On our carriages a belt clamp bar lies in a channel under the table and stops 3 mm short of the table's end. The opening left there should be closed, so loose screws cannot get in, and the visible end should look finished.

Heights are from the belt's back, which travels with the carriage. Up to 6.6 mm the opening is 20.4 mm wide; from there to 10.6 mm it is 27.4 mm wide. The bar's end has one M3 thread on the centreline at 5.1 mm. Nothing may project past the table. The closing part must not press on the belt, nor keep the bar from seating. It carries no load. 2,400 a year.

With no load and a stepped outline, this is a small plate laser cut from 5052-H32 and anodised black. It is 3 mm thick, which brings it flush with the table's end.

The outline is a T, 27 mm wide at the top and 20 mm below, so 0.2 mm is left at each side. With the plate square, its lower edge is 0.4 mm above the belt. Under the T's arms and above its top there is 0.4 mm, so the bar seats before the plate can touch. These gaps are far too small for a screw to enter.

One M3 screw holds it, countersunk so that its head does not project. If the plate turns with its screw, an arm stops it on the channel's step at 1.7°, before the sides touch at 2.6°. By then a lower corner has sunk 0.3 mm. With only 0.2 mm under the lower edge, that corner would meet the belt at 1.2° and press 0.1 mm into it. Hence the 0.4 mm there: the arm stops the plate with 0.1 mm still left over the belt. Corners are rounded 0.4 mm.

CAD program (OpenSCAD, mm):

```openscad
// Clamp cap. Shuts the table's channel at each end.
//
// The origin is on the screw's axis, 5.1 mm above the belt's back, in the face toward the bar; Y is up and Z points outward.

$fn = 96;

CLEAR_3 = 3.4;
SINK_D = 6.8;
DIE_R = 0.4;
AXIS_Z = 39;
BELT_PITCH = 5;
BELT_W = 20;
BELT_BACK = 1.5;
TEETH = 32;
PITCH_LINE = 0.57;
TRAVEL_A_TURN = TEETH * BELT_PITCH;
PULLEY_R = round((TRAVEL_A_TURN / (2 * PI) - PITCH_LINE) * 10) / 10;
TABLE_Z = 67.5;
WING_T = 4.5;
CLAMP_W = 27;
CLAMP_HEAD = 4;
CLAMP_CAP_T = 3;
CLAMP_Z = AXIS_Z + PULLEY_R + BELT_BACK;
CLAMP_PLAY = 0.4;  // also over the belt, so that an arm stops a turning cap before a corner gets there
eps = 0.01;

// A flat-bottomed hole down from the origin.
module sink(d, depth) {
    translate([0, 0, -depth])
        cylinder(d = d, h = depth + eps);
}

// The 90 degree lead-in or countersink of a hole.
module mouth(d, lead) {
    translate([0, 0, -lead])
        cylinder(r1 = d / 2, r2 = d / 2 + lead + eps, h = lead + eps);
}

module countersunk(through) {
    sink(CLEAR_3, through + eps);
    mouth(CLEAR_3, (SINK_D - CLEAR_3) / 2);
}

CLAMP_STEM = TABLE_Z + WING_T - CLAMP_Z;
CLAMP_H = CLAMP_STEM + CLAMP_HEAD - CLAMP_PLAY;

// A rectangle centred on x, down from the cap's top edge.
module down_from_top(w, h) {
    translate([-w / 2, CLAMP_H / 2 - h])
        square([w, h]);
}

module clamp_cap_outline() {
    offset(r = DIE_R) offset(delta = -DIE_R)      // outer corners
        offset(r = -DIE_R) offset(delta = DIE_R)  // inner corners
            union() {
                down_from_top(BELT_W, CLAMP_H - CLAMP_PLAY);
                down_from_top(CLAMP_W, CLAMP_H - CLAMP_STEM - CLAMP_PLAY);
            }
}

difference() {
    linear_extrude(height = CLAMP_CAP_T)
        clamp_cap_outline();
    translate([0, 0, CLAMP_CAP_T])
        countersunk(CLAMP_CAP_T);
}
```
